Sound must not leave a generator's canopy straight through its air louvre. A screen stands behind the louvre, carries foam toward it, and makes the air go round.
- Datum: the deck, on the centre line, 152 behind the louvre's rear face; x across, y toward the louvre, z up.
- Louvre: opening 630 wide, from z 64 to 789; its rear face is at y 152.
- Corner posts: one on each side of the louvre, at x ±385, higher than the screen; their edges reach back to y 120.
- The way out between louvre and screen, at the sides and over the top, should not be less than the louvre's own 0.22 m².
- Foam: 48 thick, on the louvre side.
- Deck: three M8 bolts into fixed nuts at x 0 and ±280, y 27.
- A stay is welded across the back at z 580; its arms leave 706 free between them.
- Room above: to z 903.
- The engine shakes it at 25 and 50 Hz.
- 300 a year.

I make the screen a shallow tray, laser-cut and folded from 2 mm DC01, with its open side toward the louvre. All four rims are 50 mm deep. They stiffen the sheet, and 2 mm of skin plus 48 of foam end level with them.

At 700 mm wide it covers the opening by 35 mm on each side and still fits between the stay's arms with 3 mm to spare. At 780 mm high it would end 9 mm under the top of the opening and leave that strip uncovered. So it is 800 mm high, which covers the opening by 11 mm and leaves 103 mm free above.

With its back at y 0 its front would stand at y 50, which leaves 102 mm to the louvre. At the sides the corner posts would narrow this to √(35² + 70²) = 78 mm. The air's way out would then be 2 × 800 × 78 + 700 × 102 = 0.20 m², a tenth less than the louvre's 0.22 m². So I set the screen 25 mm further from the louvre, with its back at y -25. The sides then open to √(35² + 95²) = 101 mm, the top is limited by the 103 mm free above, and the way out is 2 × 800 × 101 + 700 × 103 = 0.23 m². I ask the deck's designer to move the three nuts 25 mm with the screen, from y 27 to y 2, and the stay's designer to make its arms, which are bolted to the corner posts, 25 mm longer.

The bottom rim doubles as the foot, with three 9 mm holes for the M8 bolts, so it needs no separate feet. The flat sheet below the stay, 700 × 580 mm, would by itself ring at 24 Hz if its edges hinge and at 39 Hz if foot and stay clamp it, which is too near the engine's 25 Hz. So a channel, folded from the same sheet, 680 mm long, 40 wide and 30 deep, is stitch-welded by its legs across the back at z 290; it halves the field and lifts it to about 67 Hz. Whether the sheet stays quiet at 25 and 50 Hz has to be checked by tapping the first one.

The model, in build123d, draws the channel as one with the tray.

```python
"""Intake baffle. Stands behind the louvre, so that sound has no straight way out.

Built lying on its back: origin in the middle of the back, 400 above the deck; y up, z toward the louvre.
"""

import math
from build123d import *

CLEAR = {4: 4.5, 5: 5.5, 6: 6.6, 8: 9, 10: 11, 12: 13.5}  # clearance holes, ISO 273 medium
SKIN, WALL_D = 2, 50
BOLT_IN = 27  # the foot's bolts, from the back's outer face
BAFFLE_BOLTS = (-280, 0, 280)
BAFFLE_W = 700
BAFFLE_H = 800
STIFFENER_L, STIFFENER_W, STIFFENER_D, STIFFENER_UP = 680, 40, 30, 290  # a channel across the back, and its height above the deck
X, Y, Z = Vector(1, 0, 0), Vector(0, 1, 0), Vector(0, 0, 1)
CUT = Mode.SUBTRACT
UP = (Align.CENTER, Align.CENTER, Align.MIN)


def pose(origin, z=Z, x=None):
    """A place at origin whose z (and x) axis points the given way."""
    return Location(Plane(origin, x_dir=x, z_dir=z))


def astride(spacing):
    return -spacing / 2, spacing / 2


def workplanes(plane):
    """The plane, at each place of the pattern that is open."""
    with Locations(plane) as pattern:
        return [Plane(place) for place in pattern.locations]


def prism(sketch, plane, start, end, mode=Mode.ADD):
    """A sketch, laid on the plane and extruded between two heights above it."""
    for base in workplanes(plane.offset(start)):
        extrude(base * sketch, end - start, base.z_dir, mode=mode)


def block(xs, ys, zs, r=0, along=Axis.Z, mode=Mode.ADD):
    """A block between limits (one number: that width, centred); r rounds its edges along an axis."""
    low, high = map(Vector, zip(*[sorted(s) if isinstance(s, tuple) else astride(s) for s in (xs, ys, zs)]))
    middle, size = (low + high) / 2, high - low
    if r:
        plane = Plane(middle, x_dir=Y if along == Axis.X else X, z_dir=along.direction)
        wide, tall, long = (abs(size.dot(way)) for way in (plane.x_dir, plane.y_dir, plane.z_dir))
        with BuildSketch(mode=Mode.PRIVATE) as section:
            RectangleRounded(wide, tall, r)
        prism(section.sketch, plane, *astride(long), mode)
    else:
        with Locations(middle):
            Box(*size, mode=mode)


def drill(d, points, way):
    """Holes from each point, as deep as the vector way."""
    with Locations([pose(Vector(p), way) for p in points]):
        Cylinder(d / 2, way.length, align=UP, mode=CUT)


def rounded_path(points, radii):
    """The lines and arcs of a path through points, with a radius at each inner corner."""
    points, edges = [Vector(p) for p in points], []
    here = points[0]
    for a, b, c, r in zip(points, points[1:], points[2:], radii):
        u, v = (b - a).normalized(), (c - b).normalized()
        half = math.radians(u.get_angle(v)) / 2
        start, end = b - u * r * math.tan(half), b + v * r * math.tan(half)
        if (start - here).length > 1e-6:
            edges.append(Edge.make_line(here, start))
        if r:
            edges.append(Edge.make_tangent_arc(start, u, end))
        here = end
    if (points[-1] - here).length > 1e-6:
        edges.append(Edge.make_line(here, points[-1]))
    return edges


def folded(t, *points, r=None):
    """The section of a folded sheet: the metal lies left of the line through the points; the inside radius is t unless given."""
    r, near = r or t, [Vector(p) for p in points]
    left = [Z.cross((b - a).normalized()) for a, b in zip(near, near[1:])]
    far = [p + (m + n) * t / (1 + m.dot(n)) for p, m, n in zip(near, [left[0], *left], [*left, left[-1]])]
    outside = [m.cross(n).Z > 0 for m, n in zip(left, left[1:])]
    faces = rounded_path(near, [r + t * o for o in outside]) + rounded_path(far, [r + t * (not o) for o in outside])
    return Face(Wire.combine([*faces, Edge.make_line(near[0], far[0]), Edge.make_line(near[-1], far[-1])], 1e-5)[0])


def flange(a, b, depth, lip=0, t=SKIN, plane=Plane.XY):
    """A flange folded up along the outside line a to b of a plate that lies to its left; its lip turns in (+) or out (-)."""
    a, b = plane.from_local_coords(a), plane.from_local_coords(b)
    top = depth - t * (lip < 0)
    section = folded(t, *([(lip, top)] if lip else []), (0, top), (0, 0), (2 * t, 0))
    prism(section, Plane(a, x_dir=plane.z_dir.cross(b - a), z_dir=b - a), 0, (b - a).length)


def tray(w, h, depth, sides="NESW", lips=(0, 0), t=SKIN):
    """A plate w x h over all on z = 0, with flanges up on the named sides; lips: on east and west, on north and south."""
    x0, x1 = -w / 2 + 2 * t * ("W" in sides), w / 2 - 2 * t * ("E" in sides)
    y0, y1 = -h / 2 + 2 * t * ("S" in sides), h / 2 - 2 * t * ("N" in sides)
    lines = {"S": ((x0, -h / 2), (x1, -h / 2)), "E": ((w / 2, y0), (w / 2, y1)), "N": ((x1, h / 2), (x0, h / 2)), "W": ((-w / 2, y1), (-w / 2, y0))}
    block((x0, x1), (y0, y1), (0, t))
    for side in sides:
        flange(*lines[side], depth, lips[side in "NS"], t)


with BuildPart() as baffle:
    tray(BAFFLE_W, BAFFLE_H, WALL_D)
    drill(CLEAR[8], [(x, -BAFFLE_H / 2, BOLT_IN) for x in BAFFLE_BOLTS], Y * SKIN)
    with Locations((0, STIFFENER_UP - BAFFLE_H / 2, -STIFFENER_D)):
        tray(STIFFENER_L, STIFFENER_W, STIFFENER_D, "NS")  # welded on by its legs, it keeps the sheet from ringing with the engine

result = baffle.part
```
